A 3.5 kg battery pack, 180 mm wide, 166 deep and 75 high, is pushed by hand along a flat 2 mm aluminium shelf in a cleaning robot. Design one guide that serves in three places: against the pack's front end, and along each side with 0.5 mm of play. Taking the pack's face as datum, M4 threads lie in the shelf 12 mm outward from it at the front and 12.5 mm along the sides, 42 mm to each side of the guide's middle. At the front end a connector begins 56 mm from the middle, and the shelf is free for 24 mm outward. If the robot is laid on its side, one guide holds the whole pack, 34 N; foam pads under the plate above, 1 mm clear of the pack's top, keep it from lifting off the shelf. It is dry indoors. At 100 robots a year, 300 guides are needed.

One angle bracket does all three jobs if it is short enough for the tightest place. The connector at the front leaves 112 mm, so the bracket is 110 mm long.

It is cut from 2 mm DC01 sheet, bent once and zinc plated. The upright is 24 mm high, about a third of the pack, and its outer face is the guiding face. It ends below the pack's middle, at 37.5 mm, so with the robot on its side it needs the pads above to keep the pack from tipping over it. The foot runs 19 mm outward, away from the pack, so that the screws stay accessible and no head stands in the pack's way. Two 4.5 mm holes take the M4 screws, 84 mm apart.

With the robot on its side, 34 N near the top edge bends the upright with 34 × 22 = 750 N mm. Over a section of 110 × 2 mm that is about 10 MPa, so no ribs or gussets are needed.

The model, in FreeCAD:

```python
"""Battery guide."""

import math
import FreeCAD as App
import Part
from FreeCAD import Vector

SIDES = (-1, 1)
Z = Vector(0, 0, 1)
CLEAR = {3: 3.4, 4: 4.5, 5: 5.5, 8: 9}  # clearance holes, ISO 273
STEEL_T = 2


def holes(shape, d, points, way, depth):
    return shape.cut([Part.makeCylinder(d / 2, depth, point, way) for point in points])


GUIDE_L, GUIDE_PITCH, GUIDE_FIX = 110, 84, 12


def angle_bracket(width, height, foot):
    """An upright whose outer face lies at x = 0, with its foot toward +x."""
    t = STEEL_T
    y = -width / 2
    inner_mid = 2 * t - t * math.sqrt(0.5)
    outer_mid = 2 * t - 2 * t * math.sqrt(0.5)
    inner = Part.Arc(Vector(t, y, 2 * t), Vector(inner_mid, y, inner_mid), Vector(2 * t, y, t))
    outer = Part.Arc(Vector(2 * t, y, 0), Vector(outer_mid, y, outer_mid), Vector(0, y, 2 * t))
    foot_end = Part.makePolygon([
        Vector(2 * t, y, t),
        Vector(foot, y, t),
        Vector(foot, y, 0),
        Vector(2 * t, y, 0),
    ])
    upright = Part.makePolygon([
        Vector(0, y, 2 * t),
        Vector(0, y, height),
        Vector(t, y, height),
        Vector(t, y, 2 * t),
    ])
    section = Part.Wire([inner.toShape()] + foot_end.Edges + [outer.toShape()] + upright.Edges)
    return Part.Face(section).extrude(Vector(0, width, 0))


guide = angle_bracket(GUIDE_L, 24, 19)
guide = holes(guide, CLEAR[4], [Vector(GUIDE_FIX, side * GUIDE_PITCH / 2, 0) for side in SIDES], Z, STEEL_T)

result = guide
Part.show(result)
```
